Please design the main member of a trailing swing arm for a tracked robot's road wheel. Everything is measured from the pivot axis, seen from the side.

- A steel pivot boss, 34 mm in diameter, sits at the pivot.
- The wheel's axle has a 16 mm spigot, 58 mm behind and 57 mm below.
- A spring seat, 38 mm across with a 14 mm bore underneath, stands 58 mm behind, its underside 41 mm below. Your part has to centre it.
- A fixed round stop, 20 mm in diameter, sits 20 mm forward and 32 mm above. The arm must touch it after drooping 6 degrees.

The wheel's middle runs 74 mm outboard of the member's middle plane; spring and rubber buffer press down in that plane. The worst load is 3,200 N up at the wheel, coming off a kerb. It works in mud and disinfectant. 480 a year.

All the interfaces lie in one plane, so one flat profile can carry them: 12 mm S355, laser cut, welded to boss, axle and seat, then zinc plated.

The spring stands straight above the axle, so the wheel's load goes directly into it. What the plate must carry to the pivot is mainly the offset, 3,200 N × 74 mm = 237 Nm. The arm is 40 mm wide, but the flat for the spring seat cuts into its bend and leaves a neck of 33 mm. The offset mostly twists it: 237,000 / (0.26 × 33 × 12²) is 192 MPa of shear, which counts as about 330 MPa against 355. That is thin but enough, and it rules out a thinner plate. The flat's corners have 6 mm radii.

A tab 6 mm wide and 5 high enters the seat's 14 mm bore and centres it without a jig. A 42 mm tail points up and forward. Its edge runs through the pivot axis and meets the stop 36 mm out.

The model, in build123d:

```python
"""Arm plate. Origin on the pivot. A tab centres the spring's seat, and the tail, turned up and away from the track, meets the rebound stop"""

import math
from build123d import *

CUT = Mode.SUBTRACT
band_t = 12
tread_h = 10
road_d = 110
road_z = band_t + tread_h + road_d / 2
arm_t = 12
arm_w = 40
arm_eye = 25
arm_reach = 58
pivot_z = 134
arm_knee = (-26, -52)
arm_drop = -6
boss_d = 34
spigot_d, tab_w, tab_h, crook_r = 16, 6, 5, 6
seat_z = 97
seat_d = 38
seat_t = 4
rebound_d = 20
rebound_at = (20, 32)
tail_l = 42
tail_w = 10


def outline(points, plane=Plane.XY, radius=0):
    """A sketch of a polygon, its corners rounded if a radius is given."""
    with BuildSketch(plane) as sketch:
        Polygon(*points, align=None)
        if radius:
            fillet(sketch.vertices(), radius)
    return sketch.sketch


def holes(points, d):
    """Through holes along Z."""
    with Locations(list(points)):
        Hole(d / 2)


axle, knee, pad = Vector(-arm_reach, road_z - pivot_z), Vector(*arm_knee), seat_z - seat_t - pivot_z
tail_angle = math.degrees(math.atan2(rebound_at[1], rebound_at[0]) - math.asin(rebound_d / 2 / math.hypot(*rebound_at))) + arm_drop
tail = outline([(0, 0), (0, -arm_eye + 2), (tail_l, -tail_w), (tail_l, 0)], radius=3)
with BuildPart() as part:
    with BuildSketch():
        SlotCenterPoint((axle + knee) / 2, axle, arm_w)
        SlotCenterPoint(knee / 2, knee, arm_w)
        Circle(arm_eye)
        with Locations((axle.X, pad)):
            RectangleRounded(seat_d + 2 * crook_r, arm_w, crook_r, align=(Align.CENTER, Align.MIN), mode=CUT)
            Rectangle(tab_w, 2 * tab_h)
        add(tail, rotation=tail_angle)
    extrude(amount=arm_t)
    holes([(0, 0)], boss_d + 0.2)
    holes([axle], spigot_d + 0.2)

result = part.part
```
